The feed of a drill rig swings sideways on an upright 50 mm pin, held above and below a boss. Design the lower holder of that pin. One per rig makes 60 a year.

Datum: the pin's axis, x along the feed, y to its left. The feed's side plate passes at y -85, from x 10 to 120, and the holder is welded to it. A 60 x 60 mm box column stands on its upper face, over x 60 to 120, y -85 to -25, and ties it to the upper holder. The boss's bearing runs against that upper face. Behind the pin, the head's side plates leave 54 mm free; the holder swings 45° each way in there.

The two holders' mid-planes are 165 mm apart. When the feed is forced against the ground, a moment of 12.7 kN m loads each with 77 kN along x.

77 kN in the plane of the holder suits a thick flat plate. I cut it from 20 mm S355 by laser and bore the pin's hole after welding, in line with the upper one.

Round the pin the outline has a 48 mm radius, which stays inside the 54 mm behind it and leaves 23 mm of metal round the hole. The pin presses on the plate with 77,000 / (50 x 20) = 77 MPa.

From there the plate widens to the whole 110 mm of the side plate's edge, and its front edge runs straight along the column's face. If the column took nothing, the welded edge would bend with 77 kN x 85 mm over 40,300 mm³, or 162 MPa, with 35 MPa of shear. The weld there has to be full depth.

The model, in CadQuery:

```python
"""Cradle jaw, the pin's lower holder. The pin's axis stands at x 125, y 0, and the upper face lies at z 0."""

import math
import cadquery as cq

PIN_D = 50
SWING_X = 125
CRADLE_FOOT_T = 20
SLIDE_Y = 85
CRADLE_TAB = (135, 245)
JAW_R = 48


def tangent_point(x, y, side):
    """Where the line from the point (x, y) touches the jaw's round; side 1 is anticlockwise of the point, -1 clockwise."""
    dx, dy = x - SWING_X, y
    turn = math.atan2(dy, dx) + side * math.acos(JAW_R / math.hypot(dx, dy))
    return SWING_X + JAW_R * math.cos(turn), JAW_R * math.sin(turn)


plate = (
    cq.Workplane("XY")
    .moveTo(*tangent_point(CRADLE_TAB[1], -10, 1))
    .threePointArc((SWING_X - JAW_R, 0), tangent_point(CRADLE_TAB[0], -SLIDE_Y, -1))
    .lineTo(CRADLE_TAB[0], -SLIDE_Y)
    .lineTo(CRADLE_TAB[1], -SLIDE_Y)
    .lineTo(CRADLE_TAB[1], -10)
    .close()
    .moveTo(SWING_X, 0)
    .circle(PIN_D / 2)
    .extrude(-CRADLE_FOOT_T)
)

result = plate
```
